- The large gear that turns a boat's propeller pod through 35° each way. Twelve a year.
- Datum: its underside, on the pod's shaft axis. It rests on a plastic bush flange 80 mm across.
- Shaft: seat 49.92 mm, key 14 mm wide standing 3.5 mm proud and 56 mm long; a lock nut 65 mm across bears at 60 mm height.
- Pinion: 18 teeth of module 3, 20° pressure angle, 22 mm wide from 1 mm below the datum, at 117 mm centres.
- The shaft can shift 0.27 mm toward the pinion.
- A 16 x 40 mm dowel must hang from the gear at 72 mm radius and reach 20 mm below it, into a curved slot that ends the swing.
- An M6 screw for an earthing lead, 60 mm from the axis.
- Torque: 125 N m, peak 200 N m. Damp, unheated compartment.

The centres and the pinion call for 60 teeth. At 200 N m the tooth force is 200 / 0.09 = 2,220 N. On a 20 mm face that is about 90 MPa at the root, far below what 7075-T6 bears, so a steel gear of 186 mm would only add weight. It is turned, hobbed, broached for the key and anodised. That coat insulates, so the M6 thread, the face under its screw and the hub's top face are masked first: the earthing lead needs bare metal through the gear to the shaft's nut.

Only the rim needs 20 mm. The hub, 76 mm across, goes on to 60 mm so that the full key length carries and the nut has a face.

The teeth are cut 0.15 mm thin, as are the pinion's, for 0.3 mm of backlash. A shift of 0.27 mm takes 2 x 0.27 x tan 20° = 0.2 mm of it, so the teeth don't jam.

The dowel's hole is reamed 0.02 mm under size for a press fit through the whole rim. The M6 thread is 10 mm deep.

The part in CadQuery (millimetres):

```python
"""Steering wheel."""

from math import atan, cos, pi, radians, sin, sqrt, tan
import cadquery as cq


def cosd(a):
    return cos(radians(a))


def tand(a):
    return tan(radians(a))


CORE = {3: 2.5, 4: 3.3, 5: 4.2, 6: 5, 8: 6.8, 12: 10.5, 16: 14}  # tap drills
BOND_ON_WHEEL = (-60, 0)
BOND_TAP = 10
PIN_GRIP = 0.02
WHEEL_KEY = (14, 9, 56, 5.5)
WHEEL_SEAT = 50
WHEEL_HUB = 60
GEAR_W = 20
MODULE = 3
WHEEL_TEETH = 60
BACKLASH = 0.3
STOP_R = 72
WHEEL_KEYWAY = WHEEL_SEAT / 2 + 3.8
STOP_PIN = (16, 40)


def spur_gear(teeth, width):
    """Involute teeth of 20 degrees, with one on +x."""
    pitch = MODULE * teeth / 2
    base, root, tip = pitch * cosd(20), pitch - 1.25 * MODULE, pitch + MODULE - 0.02

    def flank(r, side, k):
        pressure = sqrt(max(r * r / base**2 - 1, 0))
        half = (pi * MODULE - BACKLASH) / (4 * pitch) + tand(20) - radians(20) - (pressure - atan(pressure))
        return r * cos(2 * pi * k / teeth + side * half), r * sin(2 * pi * k / teeth + side * half)

    middle = (root + tip) / 2
    wheel = cq.Workplane("XY").moveTo(*flank(root, -1, 0))
    for k in range(teeth):
        if k > 0:
            wheel = wheel.lineTo(*flank(root, -1, k))
        wheel = (
            wheel.threePointArc(flank(middle, -1, k), flank(tip, -1, k))
            .lineTo(*flank(tip, 1, k))
            .threePointArc(flank(middle, 1, k), flank(root, 1, k))
        )
    return wheel.close().extrude(width)


hub = cq.Workplane("XY").circle(38).extrude(WHEEL_HUB).faces(">Z").edges().chamfer(1)
seat = cq.Workplane("XY").circle(WHEEL_SEAT / 2).extrude(WHEEL_HUB)
keyway = (
    cq.Workplane("XY")
    .center(0, WHEEL_KEYWAY / 2)
    .rect(WHEEL_KEY[0], WHEEL_KEYWAY)
    .extrude(WHEEL_HUB)
)

result = (
    spur_gear(WHEEL_TEETH, GEAR_W)
    .union(hub)
    .cut(seat)
    .edges(cq.selectors.NearestToPointSelector((0, 0, 0)))
    .chamfer(0.5)
    .cut(keyway)
    .copyWorkplane(cq.Workplane("XY", origin=(0, 0, GEAR_W)))
    .pushPoints([(0, -STOP_R)])
    .hole(STOP_PIN[0] - PIN_GRIP)
    # Blind tapped hole; the drill goes 5 deeper.
    .copyWorkplane(cq.Workplane("XY", origin=(0, 0, GEAR_W)))
    .pushPoints([BOND_ON_WHEEL])
    .cboreHole(CORE[6], 6, BOND_TAP, BOND_TAP + 5)
)
```
